Each pole of a 160 A breaker needs a conductor from its outgoing terminal to the heater of its overload release. It carries 168 A without end.

Heights are from the face on which the customer's lug sits, distances from the terminal bolt's axis, inward into the case:
- Lug: M8, up to 25 mm wide, reaching 12.5 mm inward. The bolt is tightened to 11 N m and clamps with about 6.9 kN.
- Nut: 8 mm thick, its top 3 mm below the lug face.
- Case: a bed 21.5 mm wide, 3 mm below the lug face, open toward the case's end 9.7 mm outward. At 11.2 mm inward it has a pilot hole for a 2.9 mm countersunk screw.
- Heater: an upright bar 12 mm wide. Its outer face is at 20 mm and its top 12 mm above the lug face. It is to be brazed on and runs at about 160 °C on overload.
- A steel yoke stands outside the heater, up to 3.6 mm below the lug face.

Yearly need: 600,000.

Current and clamping both call for flat copper. The strap is stamped from 3 mm ETP copper and silver plated, which keeps the bolted joint's resistance low.

It is 21 mm wide, so the plain section is 63 mm² and carries 168/63 = 2.7 A/mm². In the 21.5 mm bed the strap cannot turn with the bolt. The bolt hole is 8.4 mm. At the outer end the strap narrows to 14.5 mm.

The lug reaches 12.5 mm inward and so covers the fixing screw at 11.2 mm. That hole is therefore countersunk to 6.3 mm, and the lug lies flat over the head. About 51 mm² of copper remains beside it, or 3.3 A/mm².

The inner end turns up at 90° with an inside radius of 3 mm, one thickness, and rises 12 mm above the lug face. Above the bend its flat back meets the heater over 9 mm of height. With the heater's 12 mm width that gives 108 mm² of brazed joint, more than the strap's own section.

The part in FreeCAD (millimetres):

```python
"""Load strap. The lug face lies at z = 23 and the bolt's axis at y = 72.5; inward is toward smaller y."""

import FreeCAD as App
import Part
from FreeCAD import Vector
import math

PITCH = 35
DEPTH = 98
CLEAR = 3.3
COUNTERSINK = 6.3
STRAP_T = 3
HEATER_TOP = 35
PAD_W = 21
PAD_Z = 23
PAD_END, NOSE_W, NOSE_L = 82, 14.5, 4
BOLT_Y, BOLT_HOLE = 72.5, 8.4  # for cable lugs M8
STRAP_SCREW_Y = 61.3
DROP_Y = 51


def mirrored(half):
    """The corners of a symmetric outline from those of its right half."""
    return half + [(-x, y, r) for x, y, r in reversed(half)]


PAD = [(PAD_W / 2, PAD_END - NOSE_L, 1), (NOSE_W / 2, PAD_END - NOSE_L, 2), (NOSE_W / 2, PAD_END, 0.5)]


def plate(corners, t, holes=()):
    """An outline with rounded square corners and (centre, diameter) holes, t thick about the XY plane."""
    points = [Vector(x, y, -t / 2) for x, y, r in corners]
    edges = []
    for i, (x, y, r) in enumerate(corners):
        p, before, after = points[i], points[i - 1], points[(i + 1) % len(points)]
        u = (before - p).normalize()
        v = (after - p).normalize()
        edges.append(Part.LineSegment(before - u * corners[i - 1][2], p + u * r).toShape())
        if r:
            middle = p + (u + v) * (r * (1 - math.sqrt(0.5)))
            edges.append(Part.Arc(p + u * r, middle, p + v * r).toShape())
    solid = Part.Face(Part.Wire(edges)).extrude(Vector(0, 0, t))
    for (x, y), d in holes:
        solid = solid.cut(Part.makeCylinder(d / 2, t, Vector(x, y, -t / 2)))
    return solid


# Side view as (y, z, radius), bent to an inner radius of one thickness
LOAD_Y = DROP_Y + STRAP_T * 1.5
LOAD_PROFILE = [
    (PAD_END, PAD_Z - STRAP_T, 0),
    (PAD_END, PAD_Z, 0),
    (LOAD_Y, PAD_Z, STRAP_T),
    (LOAD_Y, HEATER_TOP, 0),
    (LOAD_Y - STRAP_T, HEATER_TOP, 0),
    (LOAD_Y - STRAP_T, PAD_Z - STRAP_T, 2 * STRAP_T),
]

# A third of a turn about the diagonal takes x to y, y to z and z to x
upright = App.Placement(Vector(0, 0, 0), App.Rotation(Vector(1, 1, 1), 120))
strip = plate(LOAD_PROFILE, PITCH).transformed(upright.toMatrix())

outline = mirrored([(PAD_W / 2, 0, 0), *PAD])
piece = strip.common(plate(outline, DEPTH, [((0, BOLT_Y), BOLT_HOLE)]))

# Countersunk screw hole; the room for its head also grazes the bend
screw = Vector(0, STRAP_SCREW_Y, PAD_Z)
down = Vector(0, 0, -1)
shank = Part.makeCylinder(CLEAR / 2, DEPTH, screw, down)
sink = Part.makeCone(COUNTERSINK / 2, CLEAR / 2, (COUNTERSINK - CLEAR) / 2, screw, down)
head = Part.makeCylinder(COUNTERSINK / 2, DEPTH, screw)
piece = piece.cut(shank.multiFuse([sink, head]))

result = piece.removeSplitter()
Part.show(result)
```
